This layer of a servo carries gears above and the motor and angle sensor below; 30,000 are needed a year, for dry rooms. From the middle of its lower joint, x toward the output and z up, it fills a 40.5 x 20.5 mm case for 6.7 mm, between a rebate 0.8 mm deep inside a 0.8 mm lip and a cover with 1.1 mm walls; screws pass at (±17.7, ±7.6). At x -9.75 stand the motor (face z 1.7, nose 4.5 mm, pinion to z 6.2) and a 4 x 1.6 mm bush facing z 10.3, inside a turning bell of 7.6 mm bore; at x -0.75 a 7 x 2 mm bush faces z 4.5, under a 15.4 mm wheel that meshes with the pinion; at x 10.25 a bearing, 6 mm bore and 3.5 mm wide, stands at z 7.3 under 430 N along y, round the sensor's 3 mm shaft. The sensor's mounting face lies at z -0.7, with a 5 mm bush above it and two 1.7 mm screws at y ±7; two M1.6 screws hold the motor at y ±5.2, and two 1.7 mm screws come down from the cover at (3.05, ±8.05).

Three gear axes, a bearing post and sensor mounts in one piece, 30,000 times a year, call for injection moulding. I use PA6-GF30 for stiffness.

The floor is 1.6 mm thick. Over the motor stands a 6.8 mm tower, 0.4 mm clear of the bell. Its side toward the wheel is cut away 1 mm from the motor's axis, down through the floor, so a core pin from below forms the window without a slide.

A plain 6.2 mm bearing post standing on the floor would see 430 N × 5.75 mm / 21.6 mm³ = 114 MPa, about what damp nylon bears. Buttresses run to both side walls, along the load, and stop 0.4 mm below the bearing's seat. The lever shrinks to 2.15 mm and the stress to about 45 MPa.

The upper tongues have a 16 mm gap on the long sides, through which the 15.4 mm wheel slips in under the tower's roof.

The part in CadQuery (millimetres):

```python
"""Gear deck."""

import math
import cadquery as cq

LENGTH, WIDTH, CORNER_R = 40.5, 20.5, 0.7
MIDDLE_H = 17.5
DECK_H = 24.2
DRAFT = 0.6
LEAD_IN = 0.3
JOINT_PLAY, COVER_PLAY = 0.1, 0.05  # a side: at the middle case, and at the top cover, which lines up the gear pins
TONGUE = 0.7
TONGUE_LEAD = 0.2
REBATE_DEPTH = 0.8
REBATE_LIP = 0.8
ROOM_CORNER_R, ROOM_FLOOR_R = 0.5, 0.35
TONGUE_GAP = 2.6  # tongues end this far from the case screws
CASE_WALL = REBATE_LIP + JOINT_PLAY + TONGUE
SCREW_X, SCREW_Y = 17.7, 7.6
SCREW_HOLE = 2.3
SCREW_BOSS_R = 2.1
CASE_SCREWS = [(i * SCREW_X, j * SCREW_Y) for i in (-1, 1) for j in (-1, 1)]
MODULES = (0.3, 0.3, 0.3, 0.4)
PINION_TEETH = (10, 13, 11, 13)
WHEEL_TEETH = (50, 47, 49, 42)
FACES = (1, 1.8, 2.7, 4.4)  # of the wheels
CENTRES = [m * (pinion + wheel) / 2 for m, pinion, wheel in zip(MODULES, PINION_TEETH, WHEEL_TEETH)]
OUTPUT_X = LENGTH / 2 - 10
CENTRE_X = OUTPUT_X - CENTRES[3]
MOTOR_X = CENTRE_X - CENTRES[0]
END_PLAY, WHEEL_GAP, EDGE_BREAK = 0.1, 0.4, 0.1  # END_PLAY: at each thrust face of the three gears, and once on the output shaft
PIN_D = 2.5
PIVOT_BORE = 2
PIN_BUSH = dict(bore=PIN_D + 0.01, d=7, length=2, boss=10)
PIVOT_BUSH = dict(bore=PIVOT_BORE, d=4, length=1.6, boss=6.8)
BUSH_PRESS, BUSH_PROUD = 0.04, 0.1  # the knurl's crests bite deeper than BUSH_PRESS
BELL_WEB = 2.2
WHEEL_1_H = 22.1
WHEEL_2_H = WHEEL_1_H + FACES[0] + WHEEL_GAP
OUTPUT_H = WHEEL_2_H + FACES[1] + WHEEL_GAP
WHEEL_3_H = OUTPUT_H + FACES[3] + WHEEL_GAP
BELL_TOP_H = WHEEL_3_H - WHEEL_GAP
PINION_2_H = BELL_TOP_H - BELL_WEB
LOWER_BEARING = dict(bore=6, d=13, width=3.5, inner_d=8, relief_d=11.6)  # 618/6, static rating 440 N: 340 N from the teeth at stall, 425 with the horn's pull
LOWER_BEARING_H = 24.8
BEARING_RELIEF = 0.2
POST_TOP_H = LOWER_BEARING_H + LOWER_BEARING["width"] - BEARING_RELIEF
MOTOR_H = 19.2
MOTOR_NOSE_D = 4.5
MOTOR_SCREW_Y = 5.2
POT_H = 16.8
POT_BUSH_D = 5
POT_SCREW_Y = 7
TOP_SCREW_X = 3.05
TOP_SCREW_Y = 8.05
TOP_SCREWS = [(TOP_SCREW_X, j * TOP_SCREW_Y) for j in (-1, 1)]
SMALL_HOLE, SMALL_PILOT, SMALL_BOSS_D = 1.9, 1.4, 3.6  # for the 1.7 screws
COVER_WALL = 1.1
FLOOR_H, DECK_WALL = MOTOR_H + 1.6, COVER_WALL + COVER_PLAY + TONGUE
TOWER_FLAT, TOWER_ROOF_H, TOWER_TAPER = 1, 25.4, 2
LIP_GAP = 16
POST_BORE, POST_RIB_W, POST_RIB_R, POT_RING_D = 3.3, 1.6, 3.9, 7.2
BUTTRESS, BUTTRESS_ROOT = 1.4, 4.6  # thickness at the wall and at the post
MOTOR_SCREW_HOLE, POT_PILOT_H = 1.8, POT_H + 4.2
SEAT_PLAY = 0.05


def levels(base):
    """Sketch planes by their height in the servo, for a piece whose origin lies at the height base."""
    return lambda height: cq.Workplane("XY", origin=(0, 0, height - base))


def discs(plane, d, *centres):
    return plane.pushPoints(centres).circle(d / 2)


def case_outline(plane):
    return plane.placeSketch(cq.Sketch().rect(LENGTH, WIDTH).vertices().fillet(CORNER_R))


def room_outline(plane, wall, boss_r):
    """The inside of a case layer, with a screw boss in each corner."""
    x, y = LENGTH / 2 - wall, WIDTH / 2 - wall
    u, v = SCREW_X - boss_r, SCREW_Y - boss_r
    points = [
        (x, -v), (x, v), (u, v), (u, y), (-u, y), (-u, v),
        (-x, v), (-x, -v), (-u, -v), (-u, -y), (u, -y), (u, -v), (x, -v),
    ]
    sketch = (
        cq.Sketch()
        .polygon(points)
        .vertices(">X or <X or >Y or <Y")
        .fillet(ROOM_CORNER_R)
        .reset()
        .vertices(cq.selectors.BoxSelector((-u - 0.01, -v - 0.01, -1), (u + 0.01, v + 0.01, 1)))
        .fillet(boss_r)
        .reset()
    )
    return plane.placeSketch(sketch)


def drafted(outline, amount):
    """A room: the outline extruded along z, its sides leaning in by the mould's draft and its floor rounded."""
    block = outline.extrude(amount, taper=DRAFT)
    return block.faces(">Z" if amount > 0 else "<Z").edges().fillet(ROOM_FLOOR_R)


def tongues(plane, amount, inset, side_gap=0):
    """Straight tongues along the four walls, with lead-ins, which register one layer in the next."""
    sketch = (
        cq.Sketch()
        .rarray(1, WIDTH - 2 * inset - TONGUE, 1, 2)
        .rect(2 * (SCREW_X - TONGUE_GAP), TONGUE)
        .reset()
        .rarray(LENGTH - 2 * inset - TONGUE, 1, 2, 1)
        .rect(TONGUE, 2 * (SCREW_Y - TONGUE_GAP))
        .reset()
    )
    if side_gap:
        sketch = sketch.rect(side_gap, WIDTH, mode="s")
    ribs = plane.placeSketch(sketch).extrude(amount, taper=DRAFT)
    return ribs.faces(">Z" if amount > 0 else "<Z").edges().chamfer(TONGUE_LEAD)


def seats(plane_at, d, mouth, floor, *centres):
    """Round seats from the height mouth to the height floor, each with a lead-in."""
    way = math.copysign(1, floor - mouth)
    lead_in = discs(plane_at(mouth), d + LEAD_IN, *centres).extrude(way * LEAD_IN, taper=30)
    return discs(plane_at(mouth), d, *centres).extrude(floor - mouth).union(lead_in)


def bush_seat(plane_at, bush, thrust_face, way, centre):
    """The seat of a bush whose thrust face lies at this height; way is 1 if the seat lies above that face."""
    mouth, floor, d = thrust_face + way * BUSH_PROUD, thrust_face + way * bush["length"], bush["d"] - BUSH_PRESS
    lead_in = discs(plane_at(mouth), d + 3 * EDGE_BREAK, centre).extrude(way * 2 * EDGE_BREAK, taper=45)
    return discs(plane_at(mouth), d, centre).extrude(floor - mouth).union(lead_in)


def pinion_chamber():
    """The room for the motor's nose and pinion in the deck's tower, and its window toward the first wheel."""
    at, d, motor = levels(MIDDLE_H), MOTOR_NOSE_D + SEAT_PLAY, (MOTOR_X, 0)
    window_r = PIVOT_BUSH["boss"] / 2 + 0.1
    half_chord = math.sqrt(window_r**2 - TOWER_FLAT**2)
    window = (
        at(MOTOR_H)
        .moveTo(MOTOR_X + TOWER_FLAT, -half_chord)
        .threePointArc((MOTOR_X + window_r, 0), (MOTOR_X + TOWER_FLAT, half_chord))
        .close()
        .extrude(TOWER_ROOF_H - MOTOR_H, taper=DRAFT)
    )
    return (
        seats(at, d, MOTOR_H, FLOOR_H, motor)
        .union(discs(at(FLOOR_H), d, motor).extrude(TOWER_ROOF_H - FLOOR_H, taper=TOWER_TAPER))
        .union(window)
    )


at = levels(MIDDLE_H)
output, centre, motor = (OUTPUT_X, 0), (CENTRE_X, 0), (MOTOR_X, 0)
pot_screws = [(OUTPUT_X, j * POT_SCREW_Y) for j in (-1, 1)]

# Frame, with a room on each side of the floor, and the tongues
deck = (
    case_outline(at(MIDDLE_H))
    .extrude(DECK_H - MIDDLE_H, taper=DRAFT)
    .cut(drafted(room_outline(at(MIDDLE_H), CASE_WALL, SCREW_BOSS_R), MOTOR_H - MIDDLE_H))
    .cut(drafted(room_outline(at(DECK_H), DECK_WALL, SCREW_BOSS_R), FLOOR_H - DECK_H))
    .union(tongues(at(MIDDLE_H), JOINT_PLAY - REBATE_DEPTH, REBATE_LIP + JOINT_PLAY))
    .union(tongues(at(DECK_H), REBATE_DEPTH, COVER_WALL + COVER_PLAY, side_gap=LIP_GAP))
)

# Tower over the motor pinion, with the second gear's lower bush
motor_screws = [(MOTOR_X, j * MOTOR_SCREW_Y) for j in (-1, 1)]
deck = (
    deck.union(discs(at(FLOOR_H), PIVOT_BUSH["boss"], motor).extrude(PINION_2_H - END_PLAY - BUSH_PROUD - FLOOR_H, taper=DRAFT))
    .cut(pinion_chamber())
    .cut(bush_seat(at, PIVOT_BUSH, PINION_2_H - END_PLAY, -1, motor))
    .cut(discs(at(MOTOR_H), MOTOR_SCREW_HOLE, *motor_screws).extrude(FLOOR_H - MOTOR_H))
)

# Bosses for the centre bush and four small screws
boss_top = WHEEL_1_H - END_PLAY - BUSH_PROUD
deck = (
    deck.union(discs(at(FLOOR_H), PIN_BUSH["boss"], centre).extrude(boss_top - FLOOR_H))
    .union(discs(at(FLOOR_H), SMALL_BOSS_D, *TOP_SCREWS, *pot_screws).extrude(boss_top - FLOOR_H))
    .cut(bush_seat(at, PIN_BUSH, WHEEL_1_H - END_PLAY, -1, centre))
)

# Post for the 618/6 bearing, whose inner ring stands on three ribs
post = (
    discs(at(LOWER_BEARING_H), LOWER_BEARING["bore"] - 0.02, output)
    .extrude(POST_TOP_H - LOWER_BEARING_H)
    .faces(">Z")
    .edges()
    .chamfer(LEAD_IN)
)
deck = deck.union(
    discs(at(FLOOR_H), LOWER_BEARING["bore"] + 0.2, output).extrude(LOWER_BEARING_H - FLOOR_H, taper=1)
).union(post)
for angle in (0, 120, 240):
    deck = deck.union(
        at(FLOOR_H)
        .transformed(offset=(OUTPUT_X, 0, 0), rotate=(0, 0, angle))
        .center(POST_RIB_R / 2, 0)
        .rect(POST_RIB_R, POST_RIB_W)
        .extrude(LOWER_BEARING_H - FLOOR_H, taper=DRAFT)
    )

# Buttresses above and below the floor lead the post's load into the walls
reach, end, root = WIDTH / 2 - DECK_WALL + TONGUE / 2, BUTTRESS / 2, BUTTRESS_ROOT / 2
end_reach = LENGTH / 2 - OUTPUT_X - DECK_WALL + TONGUE / 2
buttress_h = LOWER_BEARING_H - WHEEL_GAP - FLOOR_H
deck = (
    deck.union(
        at(FLOOR_H)
        .center(*output)
        .polyline([(root, 0), (end, reach), (-end, reach), (-root, 0), (-end, -reach), (end, -reach)])
        .close()
        .extrude(buttress_h, taper=DRAFT)
    )
    .union(
        at(FLOOR_H)
        .center(OUTPUT_X + end_reach / 2, 0)
        .rect(end_reach, BUTTRESS)
        .extrude(buttress_h, taper=DRAFT)
    )
    .union(
        at(MOTOR_H)
        .center(*output)
        .rect(BUTTRESS, 2 * POT_SCREW_Y)
        .extrude(MIDDLE_H - MOTOR_H, taper=DRAFT)
    )
)

# Underside: the potentiometer's ring and the bosses for four small screws
deck = (
    deck.union(discs(at(MOTOR_H), POT_RING_D, output).extrude(MIDDLE_H - MOTOR_H, taper=DRAFT))
    .union(discs(at(MOTOR_H), SMALL_BOSS_D, *pot_screws).extrude(POT_H - MOTOR_H, taper=DRAFT))
    .union(discs(at(MOTOR_H), SMALL_BOSS_D, *TOP_SCREWS).extrude(MIDDLE_H - MOTOR_H, taper=DRAFT))
    .cut(seats(at, POT_BUSH_D + SEAT_PLAY, MIDDLE_H, MOTOR_H, output))
    .cut(discs(at(MOTOR_H), POST_BORE, output).extrude(POST_TOP_H - MOTOR_H, taper=DRAFT))
    .cut(seats(at, SMALL_PILOT, POT_H, POT_PILOT_H, *pot_screws))
    .cut(discs(at(boss_top), SMALL_HOLE + 0.1, *TOP_SCREWS).extrude(DECK_H - boss_top))
    .cut(seats(at, SMALL_PILOT, boss_top, MIDDLE_H, *TOP_SCREWS))
    .cut(discs(at(MIDDLE_H), SCREW_HOLE, *CASE_SCREWS).extrude(DECK_H - MIDDLE_H))
)

result = deck
```
